Six arms carry the rotors of a spraying drone, and each starts with a straight member from the hub to a folding joint; 2,400 of these are needed a year. Along the arm from the hub's centre, two clamps of 30 mm bore and 16 mm length sit at 88 and 132 mm, with a 4 mm pin standing 3 mm into the first bore from below; the joint's socket, 30.1 mm wide, runs from 345 to 375 mm and has M3 screws pointing inward from above and below at 350.5 mm, while plugs fill the hub out to 70 mm. Two 4.2 mm power leads and a 3 mm signal lead must pass inside with slack, and the rotor lifts with 118 N at 700 mm, in pesticide mist.

Bending peaks where the member leaves the outer clamp, at 140 mm: 118 N x 0.56 m = 66 N m. A round tube of 30 mm with a 1 mm wall has 639 mm³ of section, which gives 103 MPa. That is modest for 7075-T6, and the 28 mm bore leaves room for the leads to lie in waves.

It is cut 297 mm long. It starts at 78 mm, 2 mm inboard of the first clamp and clear of the plugs, and ends on the socket's floor.

A 4.05 mm hole in the lower wall, 10 mm from the inner end, drops over the pin and fixes both its place along the arm and its roll. At 272.5 mm a 3.1 mm hole goes through both walls for the joint's screws. All are drilled in one jig, since their angle to each other decides whether the joint folds straight down. Black anodising covers the tube.

CAD program (CadQuery, mm):

```python
"""Inner tube. X runs outward along its axis from the inner end, which lies 78 mm from the hub's centre; Z is up."""

import cadquery as cq

PIN_HOLE = 3.1  # the tip of an M3 screw keys a tube
HUB_APOTHEM = 144
WALL_INSET = 4
WALL_APOTHEM = HUB_APOTHEM - WALL_INSET
CLAMP_T = 16
CLAMP_RADII = (88, WALL_APOTHEM - CLAMP_T / 2)
DOWEL_D = 4
DOWEL_PLAY = 0.05
TUBE_D, TUBE_WALL = 30, 1
TUBE_START = 78
FOLD_RADIUS = 392  # from the hub's centre to where the joint's two halves meet
SOCKET_DEPTH = 30
INNER_L = 47
STOP_SCREW_X = -41.5
INNER_TUBE_L = FOLD_RADIUS - INNER_L + SOCKET_DEPTH - TUBE_START
INNER_TUBE_HOLE, INNER_TUBE_KEY = FOLD_RADIUS + STOP_SCREW_X - TUBE_START, CLAMP_RADII[0] - TUBE_START

tube = cq.Workplane("YZ").circle(TUBE_D / 2).circle(TUBE_D / 2 - TUBE_WALL).extrude(INNER_TUBE_L)
pin_hole = cq.Workplane("XY", origin=(INNER_TUBE_HOLE, 0, 0)).circle(PIN_HOLE / 2).extrude(TUBE_D, both=True)
key_hole = (
    cq.Workplane("XY", origin=(INNER_TUBE_KEY, 0, -TUBE_D))
    .circle((DOWEL_D + DOWEL_PLAY) / 2)
    .extrude(TUBE_D)
)

result = tube.cut(pin_hole).cut(key_hole)
```
